This is the floor of a serving cart's upper tray, 300 a year. Take the middle of the tray as datum, with heights from the lower faces of the grooves that hold the floor.

- Four rails surround it, each with a groove 5.2 mm high and 6 deep. Their inner faces are at x ±214 and y ±299.
- The rails are pushed on squarely and glued.
- A leg stands in each corner, its side face at x ±206 and its inner edge at y ±282.1 at datum height. The legs lean outward 10 degrees toward the top, along y, and their edges are rounded to 5 mm.
- It carries 100 N of dishes, spread evenly, with no more than 3 mm of sag.
- Drinks get spilt on it and must not run through, at the corners either.
- Rooms are dry in winter and damp in summer; the floor must neither split nor open its joints.
- It should weigh no more than 1.5 kg, and both faces can be seen.

A floor glued on all four sides can't be a solid board, which would swell and shrink across its 428 mm. I use 6 mm plywood faced with mahogany. It weighs about 1 kg and sags about 0.9 mm under 100 N, taking a stiffness of 6 GPa.

Sheets come anywhere from 5.4 to 6.4 mm, so the edge is machined. The panel lies top face down on the router's vacuum table, and a rebate 6 mm wide leaves a 5 mm tongue whatever the sheet. That gives 0.2 mm for glue in the groove. Over its tongues the panel is 438 x 608 mm, so it enters each groove by 5 mm and keeps 1 mm of play at the bottom. Chamfers of 1 mm lead it in.

The corner notches follow the legs' lean and rounding with a 0.2 mm gap, which glue can close. Two lines 0.3 mm deep are scored lengthwise underneath.

The model, in CadQuery:

```python
"""Upper panel. The model's z = 0 is its underside, 1 mm below the grooves' lower faces.

The heights of legs and tray, and the z of inner_y, are measured from the ground under the cart.
"""

import math
import cadquery as cq

width = 476
height = 634
top_y = 331  # outer corner of a leg's top, before it is rounded
lean = 10  # of the straight inner edge
leg_thick = 32
leg_depth = 42  # at the top and at the foot
leg_round = 5
upper = {"z": 584, "end": 317}
rail_thick = 18
rail_setback = 6  # long rails, from the legs' outer faces
lip = 10  # under the panel
panel_thick = 6  # the sheet comes 5.4 to 6.4 thick
tongue_thick = 5  # gauged from the panel's top face
tongue_lead = 1  # chamfer on both its edges
groove_deep = 6
panel_play = 1  # at the bottom of each groove
seams = (0, 102)  # veneer joints under the upper panel, scored into a plain sheet
seam_deep = 0.3  # half the face veneer
fit = 0.2  # room for glue round tenons and tongues, and between panel and leg
slope = math.radians(lean)
leg_x = (width - leg_thick) / 2
rail_x = width / 2 - rail_setback - rail_thick / 2
rebate_deep = panel_thick - tongue_thick
corners = [(-1, -1), (1, -1), (-1, 1), (1, 1)]  # near left, near right, far left, far right


def inner_y(z):
    """The legs' straight inner edge at height z."""
    return top_y - leg_depth - (height - z) * math.tan(slope)


def panel_half(tray):
    """Half a panel's width and length, over its tongues."""
    reach = groove_deep - panel_play
    return rail_x - rail_thick / 2 + reach, tray["end"] - rail_thick + reach


tray = upper
veneer_joints = seams

half_x, half_y = panel_half(tray)
panel = (
    cq.Workplane("XY")
    .workplane(offset=rebate_deep)
    .rect(2 * half_x, 2 * half_y)
    .extrude(tongue_thick)
    .edges("#Z")
    .chamfer(tongue_lead)
)
panel = panel.union(
    cq.Workplane("XY")
    .rect(2 * (half_x - groove_deep), 2 * (half_y - groove_deep))
    .extrude(rebate_deep)
)
for sx, sy in corners:  # notches that follow the leaning legs
    notch = (
        cq.Workplane("XY")
        .box(leg_thick + 2 * fit, leg_depth + 2 * fit, 2 * leg_depth)
        .edges("|Z")
        .fillet(leg_round + fit)
        .translate((0, sy * leg_depth / 2, 0))
        .rotate((0, 0, 0), (1, 0, 0), -sy * lean)
        .translate((sx * leg_x, sy * inner_y(tray["z"] + lip), 0))
    )
    panel = panel.cut(notch)
for x in veneer_joints:
    seam = (
        cq.Workplane("XZ")
        .polyline([(x - seam_deep, 0), (x + seam_deep, 0), (x, seam_deep)])
        .close()
        .extrude(tray["end"], both=True)
    )
    panel = panel.cut(seam)

result = panel
```
